Above a pool robot's pump, water enters a chamber where a turning cup sends it left, right or to a rear riser. Design that chamber. The datum is the pump axis at the top of the shroud below (x forward, z up). The cup is 81.6 mm across at its foot (z 0.6) and 80.7 at its top (z 41.9), and its port spans 90 degrees. Its hub, 11 mm across, rises on the axis to z 45.2, round the servo's output. Side tubes, 50.6 x 40.6 mm inside at the mouth and tapering by 0.6 degrees, push onto the side outlets, centred at z 22.5, from y ±45 outward. The dome sits at z 45; its rear spout, about 76 mm wide inside and running from x -72.7 to -28.2, takes the riser's water and has the chamber's lid as its floor. Four posts at (-45, ±47.5) and (36, ±41) take 4.2 mm screws and end at z 42.5. The servo hangs with its ears' undersides at z 54.5, its 2.9 mm screws at x -14.65 and 34.85, y ±5. Flow is 12 m³ an hour at 6 kPa, under water and out of the sun; 30,000 a year.

One moulding should set the cup, servo and outlets to each other, since the cup has only about half a millimetre of play. ABS holds such sizes in water and needs no sun protection here.

The bore is 82.8 mm at its foot and tapers with 0.6 degrees of draft, as the cup does, so the gap stays near 0.6 mm all the way up. The wall is 2 to 3 mm.

The two side outlets end in tapered stubs at y ±54, on which the tubes wedge without screws; a slide forms each. The rear riser opens upward through about 2,500 mm². At 12 m³ an hour the water there moves at only 1.3 m/s, which keeps losses low.

The lid is 2.5 mm thick. Ears reach from it to the four posts, and four bosses on top carry the servo, whose output meets the cup's 11 mm hub in an 11.4 mm hole on the axis.

CAD program (FreeCAD, mm):

```python
"""Jet housing. The pump axis stands at x = 240, y = 0, and the top of the shroud lies at z = 184."""

import math
import FreeCAD as App
import Part
from FreeCAD import Vector

WALL = 2.5
JET_Z, JET_W, JET_H = 206.5, 46, 36
PUMP_X = 240
PILOT = {2.9: 2.4, 4.2: 3.4, 4.8: 4}  # mouths of the drafted holes for thread-forming screws
SHROUD_TOP = 184
JET_TOP = 229
JET_R = 44
DOME_X = 218
JET_POSTS = [(195, 47.5), (276, 41)]
STUB_END = 54
SERVO_Z = 241
SPOUT_X = 167.3
SPOUT_HALF = 40.5
PORT_HALF = 45
RIGHT, LEFT = -1, 1
SIDES = (RIGHT, LEFT)


def tan(degrees):
    return math.tan(math.radians(degrees))


def polar(r, degrees):
    return r * math.cos(math.radians(degrees)), r * math.sin(math.radians(degrees))


def outline(points, inset=0.0, z=0.0):
    """A closed convex outline through (u, v) or (u, v, corner radius), moved inward by inset."""
    spots = [Vector(p[0], p[1], z) for p in points]
    hand = math.copysign(1, sum(a.x * b.y - b.x * a.y for a, b in zip(spots, spots[1:] + spots[:1])))
    corners = []
    for k, p in enumerate(points):
        a = (spots[k] - spots[k - 1]).normalize()
        b = (spots[(k + 1) % len(spots)] - spots[k]).normalize()
        turn = math.atan2(a.cross(b).z, a.dot(b))
        inward = Vector(-a.y - b.y, a.x + b.x, 0).normalize() * hand
        tip = spots[k] + inward * (inset / math.cos(turn / 2))
        r = p[2] - inset if len(p) > 2 and p[2] else 0
        run = r * math.tan(abs(turn) / 2)
        corners.append((tip - a * run, tip + inward * (r * (1 / math.cos(turn / 2) - 1)), tip + b * run, r))
    edges = []
    for (start, mid, end, r), after in zip(corners, corners[1:] + corners[:1]):
        if r:
            edges.append(Part.Arc(start, mid, end).toShape())
        if (after[0] - end).Length > 1e-6:
            edges.append(Part.LineSegment(end, after[0]).toShape())
    return Part.Wire(edges)


def rect(u0, u1, v0, v1, r=0):
    return [(u0, v0, r), (u1, v0, r), (u1, v1, r), (u0, v1, r)]


def centred(u, v, w, h, r=0):
    return rect(u - w / 2, u + w / 2, v - h / 2, v + h / 2, r)


def both(half):
    """An outline that is symmetric about v = 0, from its half."""
    return [(p[0], -p[1], *p[2:]) for p in half if p[1]][::-1] + list(half)


def pairs(points):
    return [(p[0], side * p[1], *p[2:]) for p in points for side in SIDES]


def prism(points, z0, z1, draft=1.0, inset=0.0):
    """An outline at z0, drawn to z1 and narrowing on its way by the draft."""
    if not draft:
        return Part.Face(outline(points, inset, z0)).extrude(Vector(0, 0, z1 - z0))
    return Part.makeLoft([outline(points, inset, z0), outline(points, inset + abs(z1 - z0) * tan(draft), z1)], True, True)


def slab(profile, y0, y1, draft=0.0, inset=0.0):
    """A side profile of (x, z), drawn across from y0 to y1."""
    return prism(profile, -y0, -y1, draft, inset).rotated(Vector(0, 0, 0), Vector(1, 0, 0), 90)


def pin(u, v, d, z0, z1, draft=0.6):
    """A round of diameter d at z0, narrowing toward z1 by the draft."""
    base, along, height = Vector(u, v, z0), Vector(0, 0, math.copysign(1, z1 - z0)), abs(z1 - z0)
    if not draft:
        return Part.makeCylinder(d / 2, height, base, along)
    return Part.makeCone(d / 2, d / 2 - height * tan(draft), height, base, along)


def boss(u, v, screw, root, tip):
    """A drafted boss for a thread-forming screw."""
    return pin(u, v, 2.1 * screw + 2 * abs(tip - root) * tan(0.6), root, tip)


def pilot(u, v, screw, mouth, floor):
    return pin(u, v, PILOT[screw], mouth, floor)


def clear(u, v, screw, z0, z1):
    return pin(u, v, screw + 0.6, z0, z1, 0)


def ears(z0, z1, r):
    """Lugs that reach from the jet housing's wall to the four posts."""
    return [prism(centred(x + (10 if x < PUMP_X else -10) * 0.45, y * 0.9, 2 * r + 9, 2 * r + abs(y) * 0.2, r), z0, z1, 0) for x, y in pairs(JET_POSTS)]


def jet_plan():
    return rect(DOME_X - JET_R, PUMP_X + JET_R, -JET_R, JET_R, JET_R - 0.5)


def jet_port(grow, y0, y1, draft):
    return slab(centred(PUMP_X, JET_Z, JET_W, JET_H, 8), y0, y1, draft, -grow)


def servo_screws():
    return pairs([(PUMP_X - 14.65, 5), (PUMP_X + 34.85, 5)])  # standard servo ears, 49.5 x 10


def riser_plan():
    return both([(DOME_X - JET_R, SPOUT_HALF, 6), (PUMP_X - 34, SPOUT_HALF, 4), (PUMP_X - 20, SPOUT_HALF - 7.7)])


def riser_mouth():
    """The x at which the riser opens into the diverter's bore."""
    return PUMP_X - polar(JET_R - 2.6, PORT_HALF)[0]


def make_jet_housing():
    lid, bore = JET_TOP - WALL, JET_R - 2.6
    housing = pin(PUMP_X, 0, 2 * JET_R - 0.2, lid, SHROUD_TOP)
    housing = housing.fuse(prism(riser_plan(), lid, SHROUD_TOP, 0.6)).removeSplitter()
    housing = housing.multiFuse([prism(jet_plan(), lid, JET_TOP, 0), *ears(lid, JET_TOP, 5), prism(rect(SPOUT_X, DOME_X, -SPOUT_HALF, SPOUT_HALF, 1), lid, JET_TOP, 0)]).removeSplitter()
    housing = housing.multiFuse([jet_port(WALL, side * 30, side * STUB_END, 0.6) for side in SIDES]).removeSplitter()
    housing = housing.cut(pin(PUMP_X, 0, 2 * bore, SHROUD_TOP - 1, lid))
    for side in SIDES:
        housing = housing.cut(jet_port(0, side * (STUB_END + 1), side * 20, 0.6))
    riser = prism(riser_plan(), JET_TOP + 1, SHROUD_TOP + WALL, 0.6, WALL - 0.1).common(prism(rect(150, riser_mouth(), -JET_R, JET_R), JET_TOP + 1, SHROUD_TOP, 0.6))
    housing = housing.cut(riser)  # 2500 square millimetres
    housing = housing.multiFuse([boss(x, y, 2.9, JET_TOP - 1, SERVO_Z - 2.5) for x, y in servo_screws()]).removeSplitter()
    holes = [pin(PUMP_X, 0, 11.4, lid - 1, JET_TOP + 1, 0)]
    holes += [pilot(x, y, 2.9, SERVO_Z, JET_TOP) for x, y in servo_screws()]
    holes += [clear(x, y, 4.2, lid - 1, JET_TOP + 1) for x, y in pairs(JET_POSTS)]
    for hole in holes:
        housing = housing.cut(hole)
    return housing.removeSplitter()


result = make_jet_housing()
Part.show(result)
```
